At its charging station a robot backs against two sprung metal strips. Design the contact that meets one of them; there are two per robot, 2,000 a year.

The zero plane is the floor of the contact's seat in the plastic skirt. The seat is a hexagonal pocket, 24.4 mm across flats. Its floor is 3 mm thick, with a 10.3 mm hole in the middle. Outward, the skirt's surface lies about 6 mm above the floor at the contact's centre, and the contact must stand at least 6 mm proud of it there. Inside, an M6 ring terminal, 0.8 mm thick, takes the lead.

The contact passes 8 A for hours at up to 29.4 V, and the strips rub over it at every docking. Damp cloths wipe it. The joint must not loosen as the plastic ages.

Plastic under a nut creeps, and a loose joint at 8 A gets hot. So the clamping force must never pass through the skirt. A 10 mm shoulder, 3.2 mm long, fills the floor's hole and stands 0.2 mm out of it; washer, terminal, lock washer and nut tighten against its end, metal on metal. A 3 mm shoulder has no length to spare: a floor moulded 0.1 mm over size keeps the washer off it and takes the clamp. At 3.2 mm the contact has about 0.2 mm of play in the floor, which the sprung strips take up, and 12.8 mm of stud remain for the nut and what lies under it.

The head is 24 mm across flats, straight from hexagon bar, and the pocket keeps it from turning while the nut is tightened. It is 14 mm high, so it stands about 8 mm proud. A 45° chamfer down to a 22 mm face lets the strips slide on without catching a corner.

Below the shoulder a relief, 4.6 mm in diameter and 2 mm wide, lets the M6 thread run out. The stud ends 16 mm under the head: washers, terminal and nut take 9.2 mm of the 12.8 that the shoulder leaves.

C360 brass conducts well and turns quickly. Nickel plating resists rubbing and cleaning better than bare brass.

The model, in build123d:

```python
"""Charge contact. Meets the dock's sprung strips. Its shoulder passes the skirt's wall, so that the nut clamps washer and terminal on metal alone"""

from build123d import *

WALL, CONTACT_PLAY = 3, 0.2  # the floor's thickness, and what the shoulder is longer, so that a thick floor doesn't take the clamp
CONTACT_AF, CONTACT_H, CONTACT_FACE, CONTACT_SHOULDER, CONTACT_STUD, CONTACT_RELIEF = 24, 14, 22, 10, 16, (4.6, 2)


def turn(*corners):
    """Revolves corners (diameter, z) about z; a third number chamfers the corner."""
    points = [Vector(d / 2, z) for d, z, *_ in corners]
    cut = [[p + (points[(k + step) % len(points)] - p).normalized() * corner[2] for step in (-1, 1)] if corner[2:] else [p] for k, (p, corner) in enumerate(zip(points, corners))]
    with BuildSketch(Plane.XZ) as section:
        Polygon(*[p for ends in cut for p in ends], align=None)
    revolve(section.sketch, Axis.Z)


(relief, width), corners = CONTACT_RELIEF, CONTACT_AF + 4
with BuildPart() as contact:
    end = -WALL - CONTACT_PLAY  # of the shoulder
    turn((0, CONTACT_H), (corners, CONTACT_H, (corners - CONTACT_FACE) / 2), (corners, 0), (CONTACT_SHOULDER, 0), (CONTACT_SHOULDER, end), (relief, end), (relief, end - width), (6, end - width),
         (6, -CONTACT_STUD, 0.7), (0, -CONTACT_STUD))
    with BuildSketch():
        RegularPolygon(CONTACT_AF / 2, 6, major_radius=False)
    extrude(amount=CONTACT_STUD, both=True, mode=Mode.INTERSECT)

result = contact.part
```
